Design the side plate that carries a folding drone leg; two of them, 22 mm apart, hold each leg between them. Datum is the leg's M2.5 pivot screw, which turns in this part.

It hangs from two M2.5 threads: one 16.5 mm outward and 16 mm up, the other 17 mm inward and 9.5 mm up. The body plate's underside is 12.5 mm above the pivot and ends 12 mm outward. Below it hangs a screw head, 4.5 mm across and 2.5 mm deep, centred 9 mm outward.

The open leg leans out 16.5 degrees from plumb. Its catch sits 36.3 mm down the leg, held by two M2.5 screws 9 and 18 mm inward from the leg's axis, square to it. We set the lean at assembly, so allow a degree or more each way. A 3 g landing pushes the catch outward with 26 N on each plate. Keep it light; we don't cut carbon. 8,000 a year.

All the holes lie in one plane and the load acts in that plane, so a flat plate is enough: 1.5 mm phenolic laminate, drilled and routed. About 20 mm below the pivot the plate is 19 mm wide with a 6 mm window. There 26 N on a 17 mm lever gives about 5 MPa, against roughly 100.

The pivot hole is 2.6 mm, close on its screw, because the leg turns there. The two hanging holes are 2.7 mm. The catch gets slots 5 mm long, lying square to the leg. They allow the M2.5 screws 1.25 mm each way, which is 2.0 degrees of lean at 36.3 mm.

The outer lug rises past the body plate's edge with 0.4 mm to spare. Beside it the top edge drops to 9.4 mm, 0.6 mm under the screw head. The window takes out weight between pivot and catch. Corners are rounded to 1.2 mm for the router.

The model, in FreeCAD:

```python
"""Leg cheek."""

import FreeCAD as App
import Part
from FreeCAD import Vector
from math import cos, radians, sin, tan

PLATE_T = 1.5
CORNER_R = 1.2  # every corner of the frame's plates
M25_CLEAR = 2.7
M25_CLOSE = 2.6
HIP_X, HIP_DROP = 61, 25  # the leg's pivot: from the middle, and under the arms
LEG_SPLAY = 16.5
GAP = 22  # between the main plates, and between a leg's cheeks
FACE = GAP / 2 + PLATE_T  # from the middle of that gap to an outer face
CLIP_SCREWS = (9, 18)
LEG_CLIP_AT = 36.3
LUG_SCREW = (77.5, -9)  # x, and height from the arms' level
BLOCK_X = 44
BLOCK_A = 6
CHEEK_TOP = HIP_DROP - FACE
CHEEK_OUTLINE = [(-21, CHEEK_TOP), (-21, 6.5), (-13, 3.5), (-14, -3), (-10.5, -16), (-7.5, -20), (-15, -33), (-14.5, -41), (-9.5, -45.5),
                 (-4.5, -44), (-3, -42.3), (0.5, -41.3), (5, -42.5), (10.5, -39), (10.5, -24), (14, -6), (17, -2), (22.5, 9), (22.5, 14),
                 (19, 20), (12.4, 20), (12.4, 9.4), (5.8, 9.4), (5.8, CHEEK_TOP)]  # x outward and y up, from the pivot
CHEEK_WINDOW = [(-3.5, -5), (6.5, -5), (9, -9), (6.8, -15), (5.2, -17), (6, -23), (3, -26.5), (0, -24), (-1, -17), (-3, -15), (-5.5, -9)]
CHEEK_SLOT_L = 5


def turned(x, y, angle):
    return x * cos(radians(angle)) - y * sin(radians(angle)), x * sin(radians(angle)) + y * cos(radians(angle))


def rounded(points, radius=CORNER_R):
    corners = [Vector(x, y, 0) for x, y in points]
    arcs = []
    for i, corner in enumerate(corners):
        back = (corners[i - 1] - corner).normalize()
        ahead = (corners[(i + 1) % len(corners)] - corner).normalize()
        half = back.getAngle(ahead) / 2
        setback = radius / tan(half)
        middle = corner + (back + ahead).normalize() * (radius / sin(half) - radius)
        arcs.append((corner + back * setback, middle, corner + ahead * setback))
    edges = []
    for i, (start, middle, end) in enumerate(arcs):
        edges.append(Part.Arc(start, middle, end).toShape())
        edges.append(Part.LineSegment(end, arcs[(i + 1) % len(arcs)][0]).toShape())
    return Part.Face(Part.Wire(edges))


def slot(length, width):
    r = width / 2
    c = length / 2 - r
    return Part.Face(Part.Wire([
        Part.LineSegment(Vector(-c, -r, 0), Vector(c, -r, 0)).toShape(),
        Part.Arc(Vector(c, -r, 0), Vector(c + r, 0, 0), Vector(c, r, 0)).toShape(),
        Part.LineSegment(Vector(c, r, 0), Vector(-c, r, 0)).toShape(),
        Part.Arc(Vector(-c, r, 0), Vector(-c - r, 0, 0), Vector(-c, -r, 0)).toShape(),
    ]))


CHEEK_SCREWS = [(LUG_SCREW[0] - HIP_X, LUG_SCREW[1] + HIP_DROP), (BLOCK_X - HIP_X, CHEEK_TOP - BLOCK_A / 2)]
CHEEK_SLOTS = [turned(-t, -LEG_CLIP_AT, LEG_SPLAY) for t in CLIP_SCREWS]

up = Vector(0, 0, PLATE_T)
cheek = rounded(CHEEK_OUTLINE).extrude(up)
cutouts = [rounded(CHEEK_WINDOW).extrude(up)]
for x, y in CHEEK_SLOTS:  # the clip slides here, to set the leg's splay
    clip_slot = slot(CHEEK_SLOT_L, M25_CLEAR).extrude(up)
    clip_slot.Placement = App.Placement(Vector(x, y, 0), App.Rotation(Vector(0, 0, 1), LEG_SPLAY))
    cutouts.append(clip_slot)
cutouts.append(Part.makeCylinder(M25_CLOSE / 2, PLATE_T))
for x, y in CHEEK_SCREWS:
    cutouts.append(Part.makeCylinder(M25_CLEAR / 2, PLATE_T, Vector(x, y, 0)))

result = cheek.cut(cutouts)
Part.show(result)
```
